The wrist of a robot is bent by three gear stages side by side. This is the driven wheel of the middle stage. Heights are from the wrist's middle plane.
- It meshes with a pinion of module 2, 15 teeth, 20°, profile shift +0.4, face from 179 to 211 mm. The centres are fixed at 111 mm, and the ratio is 6.4.
- It sits on a shaft 30.02 mm across. A larger pinion on that shaft ends at 180, and a bearing's inner ring begins at 211.
- The key is 8 mm wide, 18 mm long, centred at 195, and stands 3 mm proud.
- Another wheel passes below, up to 179.
- The cover around it is bored 201.4 mm.
- Torque: 390 Nm rated, 780 Nm peak, reversing.
- It runs in gear oil. 40 a year.

Ratio and centres fix 96 teeth of module 2. A shift of −0.4 answers the pinion's +0.4, so the 111 mm stay standard. The tips are 194.4 mm across, 3.5 mm inside the cover.

The teeth are 26 mm wide, from 182 to 208. They pass the wheel below by 3 mm and lie wholly within the pinion's face. At peak, 780 Nm / 0.096 m = 8.1 kN; at the tip of one tooth that is 8,100 / (26 × 2 × 0.42) = 371 MPa at the root. The notch of the fillet raises it 1.8 times, and the next tooth's share brings it down to 0.74 of that: 494 MPa. Shocks in the mesh and uneven contact across the face add factors of 1.1 and 1.15, which makes 625 MPa. Case-hardened 16MnCr5 bears about 860 MPa there without end under a load from one side, and 0.7 of that, 600 MPa, under one that reverses. The rated torque asks half the peak's stress, 312 MPa, and can go on without end. The peak is 4% over the limit, which the steel bears more than a million times on each tooth. So the teeth hold at peak in hard starts and stops, but not as a lasting load. The steel's hard flanks resist wear.

The hub runs from 180, against the pinion, to 210, and is 60 mm across, twice its bore. Bored 29.97 mm, it shrinks on by 0.05 mm. I estimate that this fit alone carries 870 Nm, so the key is a reserve when the torque reverses.

The blank is turned, broached, hobbed and hardened; then bore and flanks are ground.

The part in CadQuery (millimetres):

```python
"""Bend second wheel."""

import math
import cadquery as cq

BEARING_FIT = 0.02
BACKLASH = 0.05


class Gear:
    def __init__(self, module, teeth, shift, z0, z1):
        self.module, self.teeth, self.shift, self.z0, self.z1 = module, teeth, shift, z0, z1


BEND_WHEEL_2 = Gear(2, 96, -0.4, 182, 208)
BEND_PINION_3 = Gear(4, 14, 0.4, 136, 180)
KEY_W = 8
KEY_H = 7
KEY_DEPTH = 4
KEY_CORNER = 0.25
SIDE_SEAT = 211
BOTH = (-1, 1)


def polar(radius, angle, centre=(0, 0)):
    return centre[0] + radius * math.cos(math.radians(angle)), centre[1] + radius * math.sin(math.radians(angle))


def tip_radius(gear):
    return gear.module * (gear.teeth / 2 + 1 + gear.shift)


def toothed_outline(gear):
    """Teeth as a 20 degree hob leaves them: involute flanks over trochoid roots, with a gap on +x."""
    m, pitch_r, angle = gear.module, gear.module * gear.teeth / 2, math.radians(20)
    nose = 0.2 * m
    depth = m * (1.25 - gear.shift) - nose
    half = math.pi * m / 4 + BACKLASH / 2 - gear.shift * m * math.tan(angle)
    aside = half - depth * math.tan(angle) - nose / math.cos(angle)

    def cut_by(down, across, slope):
        along = down / math.tan(slope)
        return math.hypot(pitch_r - down, along), math.degrees(math.atan2(along, pitch_r - down) + (across - along) / pitch_r)

    def involute(r):
        roll = math.acos(min(1, pitch_r * math.cos(angle) / r))
        return r, math.degrees(half / pitch_r + math.tan(roll) - roll - math.tan(angle) + angle)

    def arc(points, turn):
        return cq.Edge.makeThreePointArc(*[cq.Vector(*polar(r, turn + a)) for r, a in points])

    root = [cut_by(depth + nose * math.sin(s), aside + nose * math.cos(s), s) for s in map(math.radians, (90, 48, 20))]
    flank = [root[-1], involute((root[-1][0] + tip_radius(gear)) / 2), involute(tip_radius(gear))]
    edges, each = [], 360 / gear.teeth
    tip = [flank[-1], (flank[-1][0], each / 2), (flank[-1][0], each - flank[-1][1])]
    for turn in (k * each for k in range(gear.teeth)):
        edges += [
            arc([(r, -a) for r, a in flank[::-1]], turn),
            arc([(r, -a) for r, a in root[::-1]], turn),
            cq.Edge.makeLine(*[cq.Vector(*polar(root[0][0], turn + side * root[0][1])) for side in BOTH]),
            arc(root, turn),
            arc(flank, turn),
            arc(tip, turn),
        ]
    return cq.Wire.assembleEdges(edges)


def toothed_disc(gear):
    return (
        cq.Workplane("XY")
        .add(toothed_outline(gear))
        .toPending()
        .extrude(gear.z1 - gear.z0)
        .translate((0, 0, gear.z0))
    )


def keyway(d, z0, z1):
    return (
        cq.Workplane("XY", origin=(0, 0, z0))
        .box(d / 2 + KEY_H - KEY_DEPTH + 0.3, KEY_W, z1 - z0, centered=(False, True, False))
        .edges("|Z")
        .fillet(KEY_CORNER)
    )


class Shaft:  # hub, seat and shrink: where its wheel sits, on what diameter, and how tight
    def __init__(self, wheel, hub, seat, shrink):
        self.wheel, self.hub, self.seat, self.shrink = wheel, hub, seat, shrink

    body = property(lambda self: self.seat + BEARING_FIT)
    hub_bore = property(lambda self: round(self.body - self.shrink, 2))


SHAFT_B = Shaft(BEND_WHEEL_2, (BEND_PINION_3.z1, SIDE_SEAT - 1), 30, 0.05)


def wheel(shaft):
    z0, z1 = shaft.hub
    return (
        cq.Workplane("XY", origin=(0, 0, z0))
        .circle(shaft.seat)
        .extrude(z1 - z0)
        .union(toothed_disc(shaft.wheel))
        .faces(">Z")
        .workplane()
        .hole(shaft.hub_bore)
        .faces("<Z or >Z")
        .edges()
        .chamfer(0.5)
    )


shaft = SHAFT_B

result = wheel(shaft).cut(keyway(shaft.seat, *shaft.hub))
```
